- Job: the visible housing of a toy tank's camera, tilted by hand from level to 25° up. 100,000 a year.
- Datum: the tilt axis is x, the line of sight is z, y is up; the lens lies on z.
- It turns between two cheeks whose inner faces stand at x = ±19.05.
- On each side a trunnion plugs in with a hexagon 5 mm across flats and 1.1 mm long. Its 2.2 mm tapping screw reaches in to x = 13.5.
- Camera: a 25 mm square board with its front face at z = 11 and holes at (-9.5, 9.5) and (9.5, -9.5). The lens is 13.2 mm across and ends at z = 32.7.
- Infrared lamp at (9, 15.5): a reflector with a 9.04 mm nose and an 11.2 mm shoulder at z = 30.
- A back cover closes it at z = -6; two 2.2 mm screws come through cover and board.
- When level, the lens barrel rests on a wall 27.5 mm ahead of the axis. Fingers push it against that stop.

Everything inside goes in from the back, so this is one open shell drawn along the line of sight, injection-moulded in ABS with 1.7 mm walls.

The body is a drum of 27 mm radius, centred 0.5 mm ahead of the tilt axis, so its front keeps nearly the same gap as it turns. Two barrels grow from it, 22.6 mm across for the lens and 16 mm for the lamp. Both end at z = 35.5 in conical hoods, which shelter the lens 2.8 mm back without narrowing its view. The lens hole is 13.6 mm, 0.2 mm clear all round.

Side cores form an 11 mm collar on each flank. It ends at x = 18.95, so only the collars touch the cheeks, with 0.1 mm of play. Each has a hexagon socket for the trunnion, and a pad behind it reaches in to x = 13.1 to give the screw its full thread.

Two bosses end at z = 11. The cover's screws clamp the camera board against them, so the same two screws hold camera and cover.

The part in CadQuery (millimetres):

```python
"""Pod front."""

import math
import cadquery as cq

SIDES = (-1, 1)
DRAFT_ANGLE = 0.6
DRAFT = math.tan(math.radians(DRAFT_ANGLE))
WALL = 2
ROOT_R = WALL / 4  # at the roots of ribs, bosses and steps; where two walls meet, the inside radius is half the wall
SMALL_PILOT = 1.85
SMALL_BOSS = 4.6
POD_R, POD_HALF, POD_LOW, POD_BACK, POD_WALL, HOOD_Z = 27, 17.9, -19.5, -6, 1.7, 35.5
LENS_R, LAMP_R, LAMP_AT, LAMP_HOLE, HOOD_RING = 11.3, 8, (9, 15.5), 4.6, 2.5
CAMERA_Z, CAMERA_SCREWS = 10, [(-9.5, 9.5), (9.5, -9.5)]
TRUNNION_AF = 5
TRUNNION_SUNK = 1.2
COLLAR_D, COLLAR_X, PAD_X = 11, 18.95, 13.1  # the pod's thrust collars, and the pads behind them
HEX_PLAY = 0.04


def cone(x, y, z, r0, r1, high, up=1):
    """A cone along z from radius r0 at z to radius r1."""
    return cq.Workplane(obj=cq.Solid.makeCone(r0, r1, high, cq.Vector(x, y, z), cq.Vector(0, 0, up)))


def post(x, y, root, tip, d):
    """A drafted boss or core pin along z, d across at its tip."""
    high = abs(tip - root)
    return cone(x, y, root, d / 2 + high * DRAFT, d / 2, high, tip - root)


def cored(x, y, mouth, floor, d):
    """A drafted hole along z, d across at its mouth."""
    return post(x, y, mouth, floor, d - 2 * abs(floor - mouth) * DRAFT)


def screw_boss(x, y, root, tip):
    """A boss whose pilot hole is cored to its root, with a lead-in."""
    lead_in = cone(x, y, tip, SMALL_PILOT / 2 + 0.3, SMALL_PILOT / 2 - 0.1, 0.4, root - tip)
    return post(x, y, root, tip, SMALL_BOSS).cut(cored(x, y, tip, root, SMALL_PILOT)).cut(lead_in)


def rib(x0, x1, y0, y1, root, tip):
    """A drafted rib or pocket along z; x and y are its sizes at the tip."""
    high = abs(tip - root)
    more = high * DRAFT
    base = cq.Plane(((x0 + x1) / 2, (y0 + y1) / 2, root), (1, 0, 0), (0, 0, tip - root))
    return (
        cq.Workplane(base)
        .rect(abs(x1 - x0) + 2 * more, abs(y1 - y0) + 2 * more)
        .extrude(high, taper=DRAFT_ANGLE)
    )


def pod_form(depth):
    """The pod's drum with both barrels as a solid, depth under its surface; the hoods are not yet sunk."""
    back = POD_BACK - bool(depth)
    radius = POD_R - depth
    half = POD_HALF - depth - POD_R * DRAFT
    skirt = (
        cq.Workplane("YZ", origin=(-20, 0, 0))
        .polyline([(0, back), (radius + 0.2, back), (radius - 0.01, 1), (0, 1)])
        .close()
        .extrude(40)
    )
    form = (
        cq.Workplane("YZ", origin=(-20, 0, 0))
        .moveTo(0, 0.5)
        .circle(radius)
        .extrude(40)
        .union(skirt)
        .intersect(rib(-half, half, POD_LOW + depth, 40, back, POD_R + 1))
        .edges()
        .filter(
            lambda e: abs(e.Center().x) > 10
            and e.Center().z > back + 0.1
            and (depth > 0 or e.Center().y > POD_LOW + 0.5)
        )
        .fillet(2.6 - depth)
    )
    top = HOOD_Z - 3.2 * depth
    lens = post(0, 0, 10, top, 2 * (LENS_R - depth))
    lamp = post(*LAMP_AT, 5, top, 2 * (LAMP_R - depth))
    if depth:
        return form.union(lens.edges(">Z").fillet(ROOT_R)).union(lamp.edges(">Z").fillet(ROOT_R))
    return (
        form.union(lens.union(lamp))
        .faces("%CONE")
        .edges()
        .filter(lambda e: e.Center().z < POD_R + 1)
        .fillet(ROOT_R)
    )


def at_root(edge):
    """Whether the edge is where a pad meets the side wall or a camera boss meets the drum."""
    c = edge.Center()
    pad = 15.6 < abs(c.x) < 16.6 and abs(c.y) < 3 and 5 < c.z < 20
    boss = c.z > 20 and edge.Length() > 12 and any(math.hypot(c.x - x, c.y - y) < 1 for x, y in CAMERA_SCREWS)
    return pad or boss


pod = pod_form(0).cut(pod_form(POD_WALL))

# Camera bosses and the pads that take the trunnions
mid_wall = pod_form(POD_WALL / 2)
for x, y in CAMERA_SCREWS:
    pod = pod.union(screw_boss(x, y, 30, CAMERA_Z + 1).intersect(mid_wall))
for s in SIDES:
    pod = pod.union(rib(s * PAD_X, s * 19, -2.2, 2.2, 30, -3).intersect(mid_wall))
pod = pod.edges().filter(at_root).fillet(ROOT_R)

# conical hoods
for at, radius, hole, deep in (((0, 0), LENS_R, 6.8, 3.8), (LAMP_AT, LAMP_R, LAMP_HOLE, 3)):
    bore = cq.Workplane("XY", origin=(*at, 28)).circle(hole).extrude(HOOD_Z - 28)
    pod = pod.cut(cone(*at, HOOD_Z - deep, hole, radius - 1.1, deep)).cut(bore)

# the step behind their rings
step = cq.Workplane("XY", origin=(0, 5, HOOD_Z - HOOD_RING)).rect(40, 50).extrude(HOOD_RING + 1)
for at, radius in (((0, 0), LENS_R), (LAMP_AT, LAMP_R)):
    step = step.cut(cone(*at, HOOD_Z - HOOD_RING, radius - 0.2, radius - 0.35, HOOD_RING))
pod = pod.cut(step)

# thrust collars with a hexagon socket for the trunnion
collar = (
    cq.Workplane("YZ", origin=(POD_HALF - 1, 0, 0))
    .circle(COLLAR_D / 2)
    .extrude(COLLAR_X - POD_HALF + 1)
    .faces(">X")
    .edges()
    .chamfer(0.4)
)
socket = (
    cq.Workplane(cq.Plane((COLLAR_X, 0, 0), (0, 0, 1), (-1, 0, 0)))
    .polygon(6, (TRUNNION_AF + HEX_PLAY) / math.cos(math.radians(30)))
    .extrude(TRUNNION_SUNK, taper=DRAFT_ANGLE)
)
pilot = cq.Workplane("YZ", origin=(-20, 0, 0)).circle(SMALL_PILOT / 2).extrude(40)
pod = (
    pod.union(collar)
    .union(collar.mirror("YZ"))
    .cut(pilot)
    .cut(socket)
    .cut(socket.mirror("YZ"))
)

result = pod
```
